In a three-pole fused switch plug for indoor busway (240 V, 30 A), each cartridge fuse is held and fed at both ends by one of these contacts, 18,000 a year, and is drawn forward with a puller. The fuse is 14.3 mm in diameter and 50.8 mm long with 12.7 mm ferrules, may shift 2 mm lengthwise in all, and has its axis 12.8 mm above two flat conductor seats, whose M4 terminal screws stand 35 mm apart, each with a 9 mm washer and 4.1 mm high with it. Insulating kerbs 15.6 mm apart rise 4 mm beside each seat, a cable lug's block begins 10 mm outward from one screw, and with the fuse in, the contact may be 17 mm wide, because the next pole is 36 mm away and needs 19 mm of air.

The contact must grip, conduct and locate the fuse, so I stamp it in one piece from 0.8 mm phosphor bronze, which is springy and conducts well enough, and tin it. The two 12 mm wide legs carry 30 / (2 x 9.6) = 1.6 A/mm².

Each leg is curved to the ferrule's radius but stands 0.35 mm too far in. That presses with 3 x 110,000 x 0.512 x 0.35 / 12.4³ = 31 N, less what the floor gives. Above the ferrule's middle the legs close to 12.2 mm, so the fuse snaps in, and flared tips lead it.

A tab at the outer end is the fuse's stop. Its inner face is 8.9 mm from the screw, so a pair stands 52.8 mm apart and leaves the 2 mm of play. Its back stays 0.3 mm short of the lug. The floor is flat for the 9 mm washer, and the sides, 14.9 mm across, keep the clip from turning between the kerbs.

The part in CadQuery (millimetres):

```python
"""Fuse clip. Cradles a ferrule of a 14.3 x 50.8 fuse; the tab is its end stop."""

from math import cos, radians, sin, tan
import cadquery as cq

HEAD_X = -24
PRONG_REACH = 47
CLIP_X = (HEAD_X + PRONG_REACH, HEAD_X + PRONG_REACH + 35)
STRIP_T = 0.8
FUSE_D = 14.3
FUSE_L = 50.8
FUSE_H = 12.8
CLIP_L, CLIP_W, CLIP_H, CLIP_WRAP, CLIP_TAB, CLIP_PRESS, FUSE_END_PLAY = 12, 14.5, 19.1, 14, 7, 0.35, 1


def strip(plane, points, t, radii):
    """Section of a bent strip about its centre line, with the given inside radii."""
    points = [cq.Vector(*p) for p in points]
    legs = [b - a for a, b in zip(points, points[1:])]
    # length that each bend takes from the legs beside it
    setbacks = [(r + t / 2) * tan(a.getAngle(b) / 2) for r, a, b in zip(radii, legs, legs[1:])]
    setbacks = [0] + setbacks + [0]

    left, right = [], []
    for i, leg in enumerate(legs):
        d = leg.normalized()
        n = cq.Vector(-d.y, d.x) * (t / 2)
        start = points[i] + d * setbacks[i]
        end = points[i + 1] - d * setbacks[i + 1]
        left += [start + n, end + n]
        right += [start - n, end - n]

    outline = left + right[::-1]
    section = cq.Workplane(plane).moveTo(outline[0].x, outline[0].y)
    for i, p in enumerate(outline[1:], 1):
        if i % 2 or i == len(left):
            section = section.lineTo(p.x, p.y)
        else:
            section = section.tangentArcPoint((p.x, p.y), relative=False)
    return section.close()


def both_sides(half):
    """A centre line that is symmetric about its second axis."""
    return [(-u, v) for u, v in reversed(half)] + half


def polar(r, angle):
    return r * cos(radians(angle)), r * sin(radians(angle))


belly = (FUSE_D + STRIP_T) / 2 / cos(radians(CLIP_WRAP)) - CLIP_PRESS
inward, along = polar(0.3 * FUSE_D, 90 - CLIP_WRAP)
half = [(CLIP_W / 2, STRIP_T / 2), (belly - inward, FUSE_H - along), (belly, FUSE_H), (belly - inward, FUSE_H + along), (belly, CLIP_H)]
radii = [2 * STRIP_T, FUSE_D / 2, 2 * STRIP_T, 2 * STRIP_T]
stop = (FUSE_L - CLIP_X[1] + CLIP_X[0] + STRIP_T) / 2 + FUSE_END_PLAY

clip = strip("YZ", both_sides(half), STRIP_T, radii + radii[::-1]).extrude(CLIP_L / 2, both=True)
tab = strip(
    "XZ", [(0, STRIP_T / 2), (stop, STRIP_T / 2), (stop, FUSE_H)], STRIP_T, [3 * STRIP_T]
).extrude(CLIP_TAB / 2, both=True)
hole = cq.Workplane("XY").circle(4.4 / 2).extrude(STRIP_T)

result = clip.union(tab).cut(hole)
```
